Behind a robot's elbow is a round hollow full of plugs and leads. This part closes it and carries the user's connections. Datum: the hollow's axis; x to the robot's left, y up, mm.
- Elbow: flat face, 220 mm across; six M4 threads on a 184 circle from 0°; an O-ring in its groove, 156 to 164 across, must be pressed flat.
- Plastic bush for a hose pipe: 60.6 mm spigot on the axis, 88 flange behind, four M4 screws on a 78 circle at 45°.
- Air fitting: M14 bulkhead thread at (−56, −16).
- Signal socket: 13 mm body at (60, 0), four M3 screws on a 20 mm square.
- Coolant splash and oil mist outside; taken off whenever leads are renewed.
- 2,000 a year.

Everything here is a hole in a flat disc, so I laser-cut it from 4 mm mild steel. The thickness gives the M4 screws more than five turns of thread, so bush and socket need no nuts inside the closed hollow. It also keeps the disc flat on the O-ring between screws 92 mm apart.

The disc is 208 mm across. That leaves 12 mm outside the screw circle and stays within the elbow's face. The middle opening is 61 mm, an easy fit on the bush that a laser holds without reaming. The air fitting gets 15 mm and the socket 14. Threads are tapped in a jig, then the plate is tumbled and painted against coolant.

CAD program (CadQuery, mm):

```python
"""Rear plate."""

import cadquery as cq

CLEAR = {3: 3.4, 4: 4.5, 5: 5.5, 6: 6.6, 8: 9, 10: 11, 12: 13.5, 16: 18}
AIR_THREAD = 14
PANEL = 4  # thickness of the steel plates
SIGNAL_HOLES = [(x, y) for x in (-10, 10) for y in (-10, 10)]
AIR_OUT_AT, TOOL_OUT_AT = (-56, -16), (60, 0)  # air and signals for the gripper
BUSH_SEAT = 61

result = (
    cq.Workplane("XY")
    .circle(104)
    .circle(BUSH_SEAT / 2)
    .pushPoints([AIR_OUT_AT])
    .circle((AIR_THREAD + 1) / 2)
    .pushPoints([TOOL_OUT_AT])
    .circle(14 / 2)
    .polarArray(184 / 2, 0, 360, 6)
    .circle(CLEAR[4] / 2)
    .polarArray(78 / 2, 45, 360, 4)
    .circle(4 / 2)
    .pushPoints([(x + TOOL_OUT_AT[0], y + TOOL_OUT_AT[1]) for x, y in SIGNAL_HOLES])
    .circle(3 / 2)
    .extrude(PANEL)
)
```
